- The middle piece of a rod that keeps a robot's tool level. The rod joins two ball eyes 590 mm apart.
- At each end a steel threaded fitting takes up the first 72 mm from the ball's centre. Its plain plug, 13.85 mm across and 20 mm long, enters this part, and its 18 mm shoulder rests on the end.
- Load: 0.96 kN along the axis in a hard stop, taken in both directions.
- Stretch matters: each 0.1 mm tips the tool by about 0.1°.
- The fitter turns the whole rod to set its length.
- It hangs in the open, in dusty indoor air. 300 are needed a year.

The length follows from the eyes: 590 − 2 × 72 = 446 mm. Precision steel tube needs only two saw cuts and a vent hole, and its drawn bore of 14 mm leaves 0.15 mm round the plug on the diameter, a good gap for silver brazing.

The outside is 18 mm, flush with the fittings' shoulders, so the wall is 2 mm. Strength does not decide it: 960 N on 100 mm² is under 10 MPa, and the full 590 mm would buckle only at about 19 kN. Stiffness is the better test. At 0.96 kN the tube stretches 0.02 mm, which tips the tool by about 0.02°. An aluminium tube of this size would stretch three times as far and could not be brazed to steel fittings so simply. S355 is plated with chrome after brazing, against rust.

The two plugs close the tube, and without a vent the heated air inside would blow pores through the filler while the second is brazed. A 2 mm hole through one wall at mid-length lets it out. It is stopped with a rubber plug while the flux is washed off and during plating, so that no liquid gets in, and sealed with epoxy afterwards. At the hole's edge the stress is about three times as high, some 30 MPa, which S355 bears easily.

The model, in CadQuery:

```python
"""Front rod."""

import cadquery as cq

FOREARM = 590
ROD_D = 18
ROD_WALL = 2
VENT_D = 2
STUD_START = 32
STUD_THREAD = 30
STUD_COLLAR = 10

TUBE_START = STUD_START + STUD_THREAD + STUD_COLLAR
bore_d = ROD_D - 2 * ROD_WALL
outer = ROD_D
length = FOREARM - 2 * TUBE_START

part = cq.Workplane("XY").circle(outer / 2).circle(bore_d / 2).extrude(length)

# vent through one wall, for the air that brazing heats
vent = cq.Workplane("YZ", origin=(0, 0, length / 2)).circle(VENT_D / 2).extrude(outer)

result = part.cut(vent)
```
